The two batteries of a spraying drone lie side by side on a support slung under its hub. Design that support; 300 are needed a year. Datum: the point midway between the packs, x across, y toward the rear.

- Packs: 78 wide, 210 long, 66 mm high, 2.3 kg each, centred at x = ±39.5, y = 0. They slide in from the rear.
- Each pack is held by a 20 × 1.5 mm webbing strap that runs fore and aft round pack and support together.
- The support hangs from twelve round posts, 5 mm across, with M3 threads in their lower ends, all ending in one plane: x = ±17 and ±61 at y = -109; x = ±84 at y = -88, -28, 28 and 88.
- A hard landing presses the packs down with about 340 N in all.
- Outdoors, with dew and pesticide splash. Every gram costs flying time.

The posts end in one plane and the packs have flat undersides, so a flat plate does the job. I laser cut it from 2 mm 7075-T6, deburr it and anodise it black. It measures 180 × 240 mm with cut, rounded corners, and has twelve 3.4 mm holes for the posts' screws.

Each strap passes through a 21 × 3.5 mm slot at both ends of its pack, centred at y = ±105.75, so it lies close against the pack's end faces.

Sixteen slots of 60 × 17 mm take out about 86 g. They run across the tray, so the 8 mm ribs between them lead the load straight to the side posts. With 340 N spread over the 168 mm between those posts, the moment is 340 × 168 / 8 = 7.1 N m. About 104 mm of metal remains across the slots, which gives some 100 MPa. The alloy yields near 500.

The model, in build123d:

```python
"""Battery tray."""

from build123d import *

SIDES = (1, -1)
M3_CLEAR = 3.4
PLATE_T = 2
POSTS = [(s * x, y) for s in SIDES for x, y in ((17, -109), (61, -109), (84, -88), (84, -28), (84, 28), (84, 88))]
TRAY_X = 90
TRAY_YS = (-115, 125)
PACK, PACK_GAP, STRAP_W, STRAP_T = (78, 210, 66), 1, 20, 1.5
PACK_XS = [s * (PACK[0] + PACK_GAP) / 2 for s in SIDES]  # a strap runs fore and aft round each pack, through a slot in the tray at each end, and closes at the open rear

with BuildPart() as p:
    with BuildSketch() as s:
        with Locations((0, sum(TRAY_YS) / 2)):
            Rectangle(2 * TRAY_X, TRAY_YS[1] - TRAY_YS[0])
        chamfer(s.vertices(), 22)
        fillet(s.vertices(), 5)
        with Locations(*POSTS):
            Circle(M3_CLEAR / 2, mode=Mode.SUBTRACT)
        with Locations(*[(x, side * (PACK[1] + STRAP_T) / 2) for x in PACK_XS for side in SIDES]):
            SlotOverall(STRAP_W + 1, 3.5, mode=Mode.SUBTRACT)
        with GridLocations(76, 25, 2, 8):
            SlotOverall(60, 17, mode=Mode.SUBTRACT)
    extrude(amount=PLATE_T)

result = p.part
```
